This open-topped case holds the cell of a removable quadcopter battery and slides into a tunnel in the body. Measure forward from the tunnel's rear end and up from its level floor; over the last 1 mm the floor drops by 0.5 mm and each wall opens by 0.6 mm, as a lead-in. The tunnel is 23.3 mm wide at its floor. The floor has a catch opening 12.8 mm wide, from 2.1 to 5.8 mm forward. Two spring contacts, 4 mm wide and 4.2 mm either side of the middle, press rearward with 2.6 N each on a plane 57.15 mm forward. Inside go a 20 × 41.5 × 9 mm cell, taped down from 6.7 to 48.2 mm forward, and, upright behind that plane, a 20.6 × 10.3 × 0.8 mm board. Seen from the front, the board's lower left corner is clipped by 1.6 mm and its charging socket is at the right end. A lid closes the case 11.6 mm up, with ribs behind the board's top edge; its four hooks, 2.8 mm wide, catch 4.2 mm up, at 3.7 and 50.2 mm forward. A thumb must release the battery. Yearly need: 200,000.

The contacts push the battery out with 5.2 N, so it needs a positive catch that a thumb can lift. I cut the latch from the case's own floor, as a tongue 12 mm wide, 1.5 mm thick and 21.8 mm long with a tab at its end. Its barb is 14 mm from the root and must rise 1.0 mm, which strains the root by 3 × 1.5 × 1.0/(2 × 14²) = 1.1 %. ABS takes that, and injection moulding gives latch, windows and ribs in one piece.

Walls are 0.95 mm, to leave room for the cell. The cell stands on two rails, 0.8 mm above the tongue, so the latch can lift beneath it: at the cell's rear end, 9.5 mm from the root, the tongue rises only about 0.5 mm.

The board stands between the front wall and ribs 1.5 mm high; a key under its clipped corner lets it in one way only. Notches admit the contacts and the charging plug. The front edge has a 30° lead-in, and the wider rear end stops against the tunnel's mouth.

The model, in CadQuery:

```python
"""Battery case. Seen from the front, x runs to the right; y runs rearward and z up.
The tunnel's floor lies at z = 18.6 and ends at y = 55.2."""

from math import radians, tan
import cadquery as cq

WALL = 1.1  # the lid's thickness
THIN = 0.95  # arms and battery case
RIB = 1.2
PIN_DRAFT = 0.7  # walls, ribs and notches
PLAY = 0.2  # between mouldings that move past each other
LEAD_IN, RAMP = 0.35, 30  # chamfer on the tips of the board's ribs; slope of the battery's lead-ins
TAIL_Y = 55.2
CONTACT_X = 4.2
CONTACT_W = 4.0
PACK_HALF, PACK_FRONT, PACK_END, PACK_Z = 11.45, -3.0, 63.0, (18.7, 31.3)
CAP_HALF = (12.9, 10.5)
CELL_Z = 21.0
CELL_RAIL = (5.0, 9, 31)
BOARD_GRIP, CASE_RIBS = 1.5, ((-9, -3), (0.2, 3))  # height of the ribs behind the board; the case's stand beside a resistor
PACK_NOSE = 0.55  # lead-in all round its front
PACK_BOARD = (20.6, 10.3, 0.8)
BOARD_KEY, PAD_SILL = 1.6, 20.3  # a clipped corner lets the board in one way only; the contacts enter above the sill
USB_NOTCH = (3.1, 8.0)
HOOK_Y = (5.0, 51.5)
HOOK_W = 2.8
HOOK_Z = 22.8
HOOK_NOSE = 1.5
LATCH_HALF, LATCH_T, LATCH_ROOT, LATCH_TIP, LATCH_SLIT = 6.0, 1.5, 39.0, 60.8, 1.0
BARB_Y = 53.0
BARB_H = 1.1
BARB_RAMP = 3.0
LATCH_TAB = (1.6, 2.6)


def slope(angle):
    return tan(radians(angle))


def both_sides(half):
    """An outline from its right half, which runs toward +y."""
    return [*half, *[(-x, y) for x, y in reversed(half)]]


def rectangle(x0, x1, y0, y1):
    return [(x0, y0), (x1, y0), (x1, y1), (x0, y1)]


def section(points, z, less):
    """The outline at z, less a margin."""
    wire = cq.Workplane("XY", origin=(0, 0, z)).polyline(points).close()
    return (wire.offset2D(-less, "intersection") if less else wire).val()


def drafted(points, z0, z1, less=0.0):
    """The outline, less a margin, drawn from z0 to z1; it narrows on the way by the draft."""
    end = less + abs(z1 - z0) * slope(PIN_DRAFT)
    return cq.Workplane(obj=cq.Solid.makeLoft([section(points, z0, less), section(points, z1, end)], True))


def block(x0, x1, y0, y1, z0, z1):
    return cq.Workplane("XY", origin=(x0, y0, z0)).box(x1 - x0, y1 - y0, z1 - z0, centered=False)


def across(points, x0, x1):
    """An outline in (y, z), drawn from x0 to x1."""
    return cq.Workplane("YZ", origin=(x0, 0, 0)).polyline(points).close().extrude(x1 - x0)


PAD_Y = PACK_FRONT + THIN + 0.1  # the face of the battery's contact pads
LID_Z = PACK_Z[1] - WALL


def pack_plan():
    y = TAIL_Y + 0.05
    return both_sides([(PACK_HALF - PACK_NOSE, PACK_FRONT), (PACK_HALF, PACK_FRONT + PACK_NOSE / slope(RAMP)), (PACK_HALF, y),
                       (CAP_HALF[0], y), (CAP_HALF[0], y + 3.5), (CAP_HALF[1], PACK_END)])


def pack_room():
    plan = both_sides([(PACK_HALF, PACK_FRONT), (PACK_HALF, TAIL_Y + 1.2), (CAP_HALF[0], TAIL_Y + 3.5), (CAP_HALF[1], PACK_END)])
    return drafted(plan, LID_Z + 0.5, PACK_Z[0] + THIN, THIN)


def contact_notches():
    """Ways to the contact pads."""
    plan = rectangle(CONTACT_X - CONTACT_W / 2 - 0.6, CONTACT_X + CONTACT_W / 2 + 0.6, PACK_FRONT - 0.1, PACK_FRONT + 2)
    return drafted(plan, LID_Z + 0.5, PAD_SILL).mirror("YZ", union=True)


def usb_notch():
    """Way to the charging socket."""
    middle = (PACK_Z[0] + PACK_Z[1]) / 2
    plan = rectangle(PACK_HALF - 2, PACK_HALF + 0.1, PAD_Y + PACK_BOARD[2] - 0.2, PAD_Y + PACK_BOARD[2] + USB_NOTCH[0])
    return drafted(plan, LID_Z + 0.5, middle - USB_NOTCH[1] / 2)


def board_rib(x0, x1, z):
    """Stands behind the board's edge, upward from z; its tip has a lead-in."""
    y, tip = PAD_Y + PACK_BOARD[2], z + BOARD_GRIP
    rib = drafted(rectangle(x0, x1, y + 0.05, y + 1), z - 0.3, tip)
    edge = y + LEAD_IN
    return rib.cut(across([(edge - 1, tip - 1), (edge + 1, tip + 1), (edge - 1, tip + 1)], x0 - 1, x1 + 1))


def nose_ramp(z):
    """What the lead-in takes from the pack's front edge at z."""
    run = PACK_NOSE / slope(RAMP)
    return across([(PACK_FRONT - run, z + 2 * PACK_NOSE), (PACK_FRONT + 2 * run, z - PACK_NOSE), (PACK_FRONT - run, z - PACK_NOSE)],
                  -CAP_HALF[0], CAP_HALF[0])


HOOK_X = PACK_HALF - THIN - 0.12


def hook_windows(y):
    return block(HOOK_X - PLAY, PACK_HALF + 1, y - HOOK_W / 2 - PLAY, y + HOOK_W / 2 + PLAY,
                 HOOK_Z - HOOK_NOSE, HOOK_Z + PLAY).mirror("YZ", union=True)


z = PACK_Z[0]
case = drafted(pack_plan(), LID_Z, z).cut(pack_room()).cut(contact_notches()).cut(usb_notch()).cut(nose_ramp(z))
for y in HOOK_Y:
    case = case.cut(hook_windows(y))

# the board's ribs and the key under its clipped corner, and the cell's rails
for x0, x1 in CASE_RIBS:
    case = case.union(board_rib(x0, x1, z + THIN))
x, low, key = -PACK_BOARD[0] / 2, (sum(PACK_Z) - PACK_BOARD[1]) / 2, BOARD_KEY - 0.3
case = case.union(
    cq.Workplane("XZ", origin=(0, PAD_Y + PACK_BOARD[2] + 1, 0))
    .polyline([(x - 0.5, low - 0.5), (x + key + 0.5, low - 0.5), (x - 0.5, low + key + 0.5)])
    .close()
    .extrude(PACK_BOARD[2] + 1.3)
)
rail = block(CELL_RAIL[0] - RIB / 2, CELL_RAIL[0] + RIB / 2, *CELL_RAIL[1:], z + 0.5, CELL_Z)
case = case.union(rail.mirror("YZ", union=True))

# latch: a tongue of the floor, thickened from before its root, with a barb and a thumb tab
tongue = across([(LATCH_ROOT - 6, z + 0.5), (LATCH_ROOT - 2, z + LATCH_T), (LATCH_TIP, z + LATCH_T), (LATCH_TIP, z + 0.5)],
                -LATCH_HALF, LATCH_HALF)
slit = block(-LATCH_HALF - LATCH_SLIT, LATCH_HALF + LATCH_SLIT, LATCH_ROOT, LATCH_TIP + LATCH_SLIT, z - 1, z + 2).cut(
    block(-LATCH_HALF, LATCH_HALF, LATCH_ROOT - 1, LATCH_TIP, z - 2, z + 3))
barb = across([(BARB_Y - BARB_RAMP, z + 0.1), (BARB_Y - 0.5, z - BARB_H), (BARB_Y, z - BARB_H), (BARB_Y, z + 0.1)],
              -LATCH_HALF, LATCH_HALF)
tab = block(-LATCH_HALF, LATCH_HALF, LATCH_TIP - LATCH_TAB[0], LATCH_TIP, z - LATCH_TAB[1], z + 0.1)

result = case.union(tongue).cut(slit).union(barb).union(tab)
```
